- Closes the lower end of a robot's shin and carries the hanging foot on a hinge that is set by hand.
- Datum: the ankle axis, heights upward.
- The shin is welded square tube, 25 mm outside and 19 mm inside, with 2 mm inner corners. It ends at 33 mm. A raw weld seam runs down the middle of one side wall. The back wall has a 5.5 mm hole at 44 mm.
- The foot's post stands beside the hinge, its face 4 mm from the shin's middle plane. An M6 screw along the axis clamps it. The post's top, 22 mm wide at 31.5 mm, needs a flat stop above it for about 10° of swing each way.
- Load: a foot of less than 0.5 kg, and knocks in handling.
- The same part must serve left and right legs.
- Twelve a year, indoors.

Raw tube sets the fit. The plug is 18.6 mm square, 0.4 mm under the bore, and an M5 screw through the back wall draws it tight against that wall. Its 4 mm corners clear the tube's 2 mm ones. A flute 1 mm deep runs down each side for the weld seam; having two lets the same plug fit either leg.

The plug reaches 22 mm into the tube, with its M5 thread at mid-length. Below the tube, a tongue 8 mm thick goes down past the ankle axis and ends in a 9 mm radius. Its 6.3 mm hole takes the M6 hinge screw, and its flat side is the friction face for the post.

The shoulder left beside the tongue lies level with the tube's end, 1.5 mm above the post. Left flat, it is a poor stop: the post's corners overlap it by only 0.37 mm, and the 6.3 mm hole lets screw and post drop by 0.15 to 0.25 mm. The foot then stops at 13° or more, on 0.2 mm of overlap or less, which a knock can use up. Reaming the hole to 6 mm doesn't cure that, as an M6 thread can measure 5.8 mm: 0.1 mm of drop and under 0.3 mm of overlap remain. So a step 4 mm wide stands 0.8 mm down from the middle of the shoulder, 32.2 mm above the axis, and meets the post's flat top before its corners touch anything. The corners swing at a radius of 33.37 mm, and the step lies at most 32.2 + 0.25 = 32.45 mm above the dropped screw: that leaves 0.9 mm of overlap. The foot stops at 10 to 11° each way, and no separate stop is needed. Milling from a block makes tongue, shoulder, step and flutes without tooling.

CAD program (FreeCAD, mm):

```python
"""Ankle plug."""

import FreeCAD as App
import Part
from FreeCAD import Vector

X, Y, Z = Vector(1, 0, 0), Vector(0, 1, 0), Vector(0, 0, 1)

SHIN = 325
PITCH = {2: 0.4, 2.5: 0.45, 3: 0.5, 4: 0.7, 5: 0.8, 6: 1, 8: 1.25, 10: 1.5}
SHIN_W = 25
SHIN_T = 3
SHIN_END = -292
PLUG_SCREW_Z = SHIN_END + 11
PLUG_L, PLUG_R, SEAM_D, SEAM_DEPTH = 22, 4, 10, 1  # the plug's corners clear the tube's, and a flute in each side its seam
SLOT = 8  # thickness of the tongue
STOP_L, STOP_W, STOP_H = 16, 4, 0.8  # the step under the shoulder, which meets the post's flat top; it ends short of the flutes


def tapped(size, point, way, depth):
    """Blind tapped hole, drilled three pitches deeper than the thread."""
    core, deep = size - PITCH[size], depth + 3 * PITCH[size]
    profile = [(0, 0), (size, 0), (size, depth), (core, depth), (core, deep), (0, deep + 0.3 * core), (0, 0)]
    section = Part.Face(Part.makePolygon([Vector(d / 2, 0, h) for d, h in profile]))
    hole = section.revolve(Vector(0, 0, 0), Z, 360)
    hole.Placement = App.Placement(point, App.Rotation(Z, way))
    return hole


back, low = SHIN_W / 2 - SHIN_T, SHIN_END + SHIN
side = 2 * back - 0.4  # play for the raw tube; the screw draws the plug to the back wall

plug = Part.makeBox(side, side, PLUG_L, Vector(-side / 2, back - side, low))
plug = plug.makeFillet(PLUG_R, [e for e in plug.Edges if e.BoundBox.ZLength > PLUG_L / 2])
flute_x = (side + SEAM_D) / 2 - SEAM_DEPTH
for x in (flute_x, -flute_x):
    plug = plug.cut(Part.makeCylinder(SEAM_D / 2, PLUG_L, Vector(x, 0, low)))

tongue = Part.makeBox(SLOT, side, low + 9, Vector(-SLOT / 2, back - side, -9))
tongue = tongue.makeFillet(9, [e for e in tongue.Edges
                               if e.BoundBox.XLength > SLOT / 2 and e.CenterOfMass.z < 0])
stop = Part.makeBox(STOP_L, STOP_W, STOP_H, Vector(-STOP_L / 2, -STOP_W / 2, low - STOP_H))
plug = plug.multiFuse([tongue, stop]).removeSplitter()

plug = plug.cut(Part.makeCylinder(6.3 / 2, SLOT, Vector(-SLOT / 2, 0, 0), X))
plug = plug.cut(tapped(5, Vector(0, back, PLUG_SCREW_Z + SHIN), -Y, 11))

result = plug.removeSplitter()
Part.show(result)
```
